- 100,000 a year, for a classroom robot car with two driven wheels.
- Datum: wheel axis, with zero at the middle of the tread and plus outwards.
- Shaft: 3 mm steel, 2.5 mm over its flat, from -4.5 to +4.0. A fixed brass boss ends at -4.7 and the car's side wall is at -5.3.
- Torque 0.1 N m at stall; 12.5 N radial when someone presses on the car.
- It goes on by hand pressure with no separate fastener, stays on in play and can be pulled off.
- Rubber tyre, 8.6 mm wide: free bore radius 17.8 mm, with a groove of 18.5 mm radius about 5 mm wide. It should sit stretched by 0.4 mm in radius.
- Pupils plug in 4.8 mm building-brick pins from outside; their lips catch 7 mm behind the face they enter, and their collars need a 6.2 mm recess, 0.7 mm deep.
- Nothing beyond +8 mm.

The shaft's flat carries the torque. At 100 N mm, with the force about 0.75 mm off centre, it presses with 133 N on half the flat, roughly 1.1 x 7.4 mm. That is 16 MPa on average and about twice that at the flat's edge, which ABS takes in short stalls, so there is no metal bush.

The bore has only 0.04 mm of play. Two crush ribs, 4 mm long and 0.12 mm into the shaft, push the flats together and grip. The shaft's end stops on the bore's floor at +4.0, which leaves 0.3 mm between hub and brass boss. A 2 mm vent lets air out as the hub goes on.

The rim is 18.2 mm in radius with an 18.9 mm bead, which stretches the tyre by 0.4 mm and keeps it from walking off. The mould parts on that bead, so the line and gate are hidden by rubber.

Six ribbed spokes keep walls thin. Three studs take brick pins: each is 7 mm from face to back, and stands 0.7 mm proud to hold the collar's recess. Three smaller studs have 2.6 mm holes.

The model, in build123d:

```python
"""Wheel hub. The axis is z, outwards; z = 0 is the middle of the tread."""

from functools import cache
from math import radians, sin
from build123d import *

BASE = (Align.CENTER, Align.CENTER, Align.MIN)
HANG = (Align.CENTER, Align.CENTER, Align.MAX)
WHEEL_X = 35.3  # from the car's middle to the middle of the tread
TYRE_W = 8.6
RIM_R, RIM_WALL, RIM_FACE = 18.2, 1.7, 4.7
BEAD_R, BEAD_W = 18.9, 5  # rib that keeps the tyre on
SPOKES = 6
SPOKE_FACE, SPOKE_BACK, SPOKE_RIB = 5.3, -1, 1.0
SPOKE_END_R, SPOKE_END_W, SPOKE_FORK_W, SPOKE_ROOT_R = 16.8, 8, 4.2, 2.2
STUD_CIRCLE_R = 10
BRICK_STUD_D, BRICK_HOLE_D, BRICK_SINK_D, BRICK_SINK = 7.4, 4.85, 6.2, 0.7  # the hole at its narrow end takes a 4.8 building-brick pin, whose lips catch 7 behind the stud's face
SCREW_STUD_D, SCREW_STUD_HOLE_D = 5, 2.6
HUB_BOSS_D, HUB_BACK, HUB_SINK_D, HUB_SINK = 6.4, -4.4, 4, 0.6
HUB_PLAY, HUB_VENT_D = 0.04, 2
CRUSH_RIB_R, CRUSH_DEPTH, CRUSH_L = 0.3, 0.12, 4  # two ribs press the hub's flat on the shaft's; the wheel pulls off at about 30 N
HUB_DRAFT = 0.7
MOTOR_X = 30  # from the car's middle to the gearbox's face
SHAFT_D, SHAFT_FLAT, SHAFT_L = 3, 2.5, 9.3


def inset(outline, by):
    with BuildSketch() as smaller:
        add(outline)
        offset(amount=-by, kind=Kind.INTERSECTION)
    return smaller.sketch


def level(z):
    return Plane.XY.offset(z)


def rim_line(grow=0.0):
    """The rim's outside with its bead as (radius, z), from the inner edge outwards."""
    land, bead = RIM_R + grow, BEAD_R + grow
    lean = 0.04  # draft, from the parting in the middle
    half = [(bead - lean, BEAD_W / 2 - 0.5), (land + lean, BEAD_W / 2), (land, TYRE_W / 2)]
    return [*[(r, -z) for r, z in half[::-1]], (bead, 0), *half]


def d_section(d, flat):
    """The gearmotor's D-shaft."""
    with BuildSketch() as section:
        Circle(d / 2)
        with Locations((flat - d / 2, 0)):
            Rectangle(d, d, align=(Align.MIN, Align.CENTER), mode=Mode.SUBTRACT)
    return section.sketch


def fork_plan():
    """The flared outer end of the spoke that points along +x."""
    with BuildSketch() as fork:
        Polygon((STUD_CIRCLE_R, -SPOKE_FORK_W / 2), (RIM_R, -SPOKE_END_W / 2 - 0.4), (RIM_R, SPOKE_END_W / 2 + 0.4), (STUD_CIRCLE_R, SPOKE_FORK_W / 2), align=None)
    return fork.sketch


@cache
def hub_windows():
    """All that the outer mould half takes out of the spoke disc."""
    step = 360 / SPOKES
    with BuildSketch() as gaps:
        tip = Vector(SPOKE_RIB / 2 / sin(radians(step / 2)), 0)
        with BuildSketch(mode=Mode.PRIVATE) as wedge:
            Polygon(tip, *[tip + Vector(2 * RIM_R, 0).rotate(Axis.Z, side * step / 2) for side in (-1, 1)], align=None)
            fillet(wedge.vertices().sort_by(Axis.X)[0], SPOKE_ROOT_R)
        with PolarLocations(0, SPOKES, step / 2):
            add(wedge.sketch)
        Circle(RIM_R - 0.5, mode=Mode.INTERSECT)
        with PolarLocations(0, SPOKES):
            add(fork_plan(), mode=Mode.SUBTRACT)
        with BuildSketch(mode=Mode.PRIVATE) as eye:
            add(inset(fork_plan(), SPOKE_RIB))
            Circle(SPOKE_END_R - SPOKE_RIB, mode=Mode.INTERSECT)
        with PolarLocations(0, SPOKES):
            add(eye.sketch)
        with PolarLocations(STUD_CIRCLE_R, SPOKES // 2):
            Circle(BRICK_STUD_D / 2, mode=Mode.SUBTRACT)
        with PolarLocations(STUD_CIRCLE_R, SPOKES // 2, step):
            Circle(SCREW_STUD_D / 2, mode=Mode.SUBTRACT)
            Circle(SCREW_STUD_HOLE_D / 2)
    with BuildPart() as windows:
        extrude([level(SPOKE_FACE) * face for face in gaps.faces()], amount=SPOKE_FACE - SPOKE_BACK, dir=(0, 0, -1), taper=HUB_DRAFT)
        with Locations((0, 0, SPOKE_FACE)):
            Cone(HUB_SINK_D / 2 - 0.1, HUB_SINK_D / 2, HUB_SINK, align=HANG)
        with BuildSketch(level(SPOKE_BACK)):
            with PolarLocations(STUD_CIRCLE_R, SPOKES // 2):
                Circle(BRICK_HOLE_D / 2)
        extrude(amount=SPOKE_FACE - SPOKE_BACK, taper=-HUB_DRAFT)
    return windows.part


inside, floor = RIM_R - RIM_WALL, MOTOR_X + SHAFT_L - WHEEL_X
with BuildPart() as hub:
    with Locations((0, 0, SPOKE_BACK)):
        Cylinder(SPOKE_END_R, SPOKE_FACE - SPOKE_BACK, align=BASE)
        Cone(HUB_BOSS_D / 2 - 0.1, HUB_BOSS_D / 2, SPOKE_BACK - HUB_BACK, align=HANG)
    add(hub_windows(), mode=Mode.SUBTRACT)
    # The brick studs stand proud of the spokes, by the depth of their counterbores
    with BuildSketch(level(SPOKE_FACE)):
        with PolarLocations(STUD_CIRCLE_R, SPOKES // 2):
            Circle(BRICK_STUD_D / 2)
            Circle(BRICK_SINK_D / 2, mode=Mode.SUBTRACT)
    extrude(amount=BRICK_SINK, taper=2)
    with BuildSketch(Plane.XZ):
        Polygon(*rim_line(), (RIM_R - 0.3, RIM_FACE), (inside, RIM_FACE), (inside - 0.1, SPOKE_BACK), (inside + 0.1, -TYRE_W / 2), align=None)
    revolve()
    # D-bore with crush ribs and a lead-in; the shaft's end stops on its floor
    with BuildSketch(level(HUB_BACK)):
        add(d_section(SHAFT_D + HUB_PLAY, SHAFT_FLAT + HUB_PLAY / 2))
    extrude(amount=floor - HUB_BACK, mode=Mode.SUBTRACT)
    with Locations((0, 0, floor)):
        with PolarLocations(SHAFT_D / 2 - CRUSH_DEPTH + CRUSH_RIB_R, 2, 120, 240):
            Cylinder(CRUSH_RIB_R, CRUSH_L, align=HANG)
    Hole(HUB_VENT_D / 2)
    with Locations((0, 0, HUB_BACK)):
        Cone(SHAFT_D / 2 + 0.3, SHAFT_FLAT - SHAFT_D / 2 - 0.2, 1, align=BASE, mode=Mode.SUBTRACT)

result = hub.part
```
